- Takes a motor's torque into a gearbox: 18.3 N·m peak, 4,500 rpm at most, both directions.
- Positions from the shaft's front end:
  - coupling hub, bore 19, from 0 to 30, with a key 6 x 6 x 25;
  - lip seal 20 x 35 x 7, from 31.5 to 38.5;
  - ball bearing 6904 (20 x 37 x 9), from 41 to 50, fitted from the front; it locates the shaft;
  - mating gear: module 1.25, 33 teeth, 20°, from 63.3 to 80.3, axis 32.5 away;
  - ball bearing 6002 (15 x 32 x 9), from 93 to 102.
- A hand crank with a 12 mm hexagon socket must reach the rear end, which may extend to 114.
- Runs in grease.
- 1,000 needed a year.

The centre distance fixes the pinion: 2 × 32.5 / 1.25 - 33 = 19 teeth. Its root is 20.6 across, too small to bore for a separate gear on a 20 mm shaft, so teeth and shaft are one piece. Peak tooth force is 18.3 / 0.0119 = 1.54 kN, about 230 MPa at the root. Carburised 16MnCr5 suits that. The blank is turned, milled, hobbed and carburised, and only the seats and the seal's track are ground, the track by plunging, as a spiral left on it would pump grease past the lip.

Diameters fall away from the middle, so each bearing goes on from its own end. The seal's track is 19.95, just under the bearing's seat, so the 6904 passes over it unharmed. A 23 mm collar locates that bearing. Necks of 20 on both sides of the pinion lie below the tooth root and let the hob run out.

The pinion is 19 wide and overlaps the 17 mm mating gear at both ends. The last 9 mm are milled to a 12 mm hexagon.

The part in CadQuery (millimetres):

```python
"""Input shaft, with z = 0 at its front end.

Stations (INPUT_AT and the like) count from the actuator's front face, 533 in front of that end; _i turns them into z.
"""

import math
import cadquery as cq

FIT = 0.05  # how far the seal's track lies under the 6904's bore
LEAD_IN = 0.5
KEY_6 = (6, 6, 25, 3.5)
STAGES = [(1.25, 19, 37), (1.5, 19, 40), (2, 17, 41)]  # module, pinion, wheel of the gearbox's stages; this shaft has the first pinion, which drives its wheel through the 33-tooth mating gear
BACKLASH = 0.08  # off each tooth: room for what carburising moves, as the flanks stay unground
BALL_6904 = (20, 37, 9)
BALL_6002 = (15, 32, 9)
INPUT_SEATS = (BALL_6904[0] + 0.012, BALL_6002[0] + 0.012)  # m5
INPUT_AT, INPUT_D, INPUT_BEARINGS = 533, 19, (574, 626)
INPUT_SEAL = (20, 35, 7)
INPUT_PINION = (595.5, 614.5)
INPUT_COLLAR, INPUT_NECK = (23, 1.5), 20  # the hob runs out over the neck
CRANK_AF, CRANK_AT, CRANK_END = 12, 636, 645  # hexagon for the manual override
HUB_L = 30


def chamfered(corners):
    """Corners (diameter, z) or (diameter, z, chamfer) of a turned outline, as points (radius, z)."""
    points = [cq.Vector(c[0] / 2, c[1]) for c in corners]
    out = []
    for k, (corner, p) in enumerate(zip(corners, points)):
        if len(corner) == 2:
            out.append(p)
        else:
            out += [p + (q - p).normalized() * corner[2] for q in (points[k - 1], points[(k + 1) % len(points)])]
    return [(p.x, p.y) for p in out]


def key_outline(key, shaft, z):
    """A DIN 6885 A key's outline on the floor of its keyway."""
    floor = cq.Plane(origin=(shaft / 2 - key[3], 0, z), xDir=(0, 0, 1), normal=(1, 0, 0))
    return cq.Workplane(floor).slot2D(key[2], key[0])


def gear_outline(module, teeth, z=0):
    """20 degree involute teeth, the first one on +x; their tips run out of the blank."""
    pitch = module * teeth / 2
    base, tip, root = pitch * math.cos(math.radians(20)), pitch + module + 0.1, pitch - 1.25 * module

    def involute(r):
        a = math.acos(min(base / r, 1))
        return math.tan(a) - a

    def half(r):
        return (math.pi * module / 2 - BACKLASH) / (2 * pitch) + involute(pitch) - involute(r)

    foot = root + 0.3 * module
    flank = [(r, half(r)) for r in (foot, max(base, foot + 0.2 * module), pitch - 0.3 * module, pitch + 0.3 * module, tip)]
    toe = (root, half(foot) + 0.3 * module / root)
    heel = (root + 0.09 * module, half(foot) + 0.09 * module / root)

    def spot(k, p, side):
        angle = math.tau * k / teeth + side * p[1]
        return (p[0] * math.cos(angle), p[0] * math.sin(angle))

    outline = cq.Workplane("XY", origin=(0, 0, z)).moveTo(*spot(0, toe, -1))
    for k in range(teeth):
        outline = (
            outline.threePointArc(spot(k, heel, -1), spot(k, flank[0], -1))
            .spline([spot(k, p, -1) for p in flank[1:]], includeCurrent=True)
            .threePointArc(spot(k, (tip, 0), 1), spot(k, flank[-1], 1))
            .spline([spot(k, p, 1) for p in reversed(flank[:-1])], includeCurrent=True)
            .threePointArc(spot(k, heel, 1), spot(k, toe, 1))
            .threePointArc(spot(k, (root, math.pi / teeth), 1), spot(k, (root, math.tau / teeth - toe[1]), 1))
        )
    return outline.close()


def tip_d(module, teeth):
    return module * (teeth + 2)


def _i(station):
    return station - INPUT_AT


INPUT_SHOULDER = _i(INPUT_BEARINGS[0]) + BALL_6904[2]
INPUT_LAND, INPUT_LAND_END = INPUT_SEAL[0] - FIT, _i(INPUT_BEARINGS[0]) - 1  # the seal's track is a little smaller, so that the bearing passes over it
INPUT_OUTSIDE = [(INPUT_D, 0, LEAD_IN), (INPUT_D, HUB_L), (INPUT_LAND, HUB_L + 1), (INPUT_LAND, INPUT_LAND_END), (INPUT_SEATS[0], INPUT_LAND_END + 1), (INPUT_SEATS[0], INPUT_SHOULDER),
                 (INPUT_COLLAR[0], INPUT_SHOULDER, 0.3), (INPUT_COLLAR[0], INPUT_SHOULDER + INPUT_COLLAR[1]), (INPUT_NECK, INPUT_SHOULDER + INPUT_COLLAR[1]), (INPUT_NECK, _i(INPUT_PINION[0])),
                 (tip_d(*STAGES[0][:2]), _i(INPUT_PINION[0]), LEAD_IN), (tip_d(*STAGES[0][:2]), _i(INPUT_PINION[1]), LEAD_IN),
                 (INPUT_NECK, _i(INPUT_PINION[1])), (INPUT_NECK, _i(INPUT_BEARINGS[1]), 0.3), (INPUT_SEATS[1], _i(INPUT_BEARINGS[1])),
                 (INPUT_SEATS[1], _i(CRANK_AT), 0.3), (CRANK_AF + 1.6, _i(CRANK_AT)), (CRANK_AF + 1.6, _i(CRANK_END), 0.8)]
CRANK_L = CRANK_END - CRANK_AT


def tooth_gaps(module, teeth, z0, z1):
    """The gaps between the teeth, to be taken out of a turned blank."""
    ring = cq.Workplane("XY", origin=(0, 0, z0)).circle(tip_d(module, teeth) / 2 + 1).extrude(z1 - z0)
    return ring.cut(gear_outline(module, teeth, z0).extrude(z1 - z0))


shaft = (
    cq.Workplane("XZ")
    .polyline(chamfered([(0, 0), *INPUT_OUTSIDE, (0, _i(CRANK_END))]))
    .close()
    .revolve(360, (0, 0, 0), (0, 1, 0))
)
shaft = shaft.cut(tooth_gaps(*STAGES[0][:2], *map(_i, INPUT_PINION)))
shaft = shaft.cut(key_outline(KEY_6, INPUT_D, HUB_L / 2).extrude(KEY_6[1]))
crank_flats = (
    cq.Workplane("XY", origin=(0, 0, _i(CRANK_END)))
    .circle(CRANK_AF)
    .polygon(6, CRANK_AF / math.cos(math.pi / 6))
    .extrude(-CRANK_L)
)
shaft = shaft.cut(crank_flats)

result = shaft
```
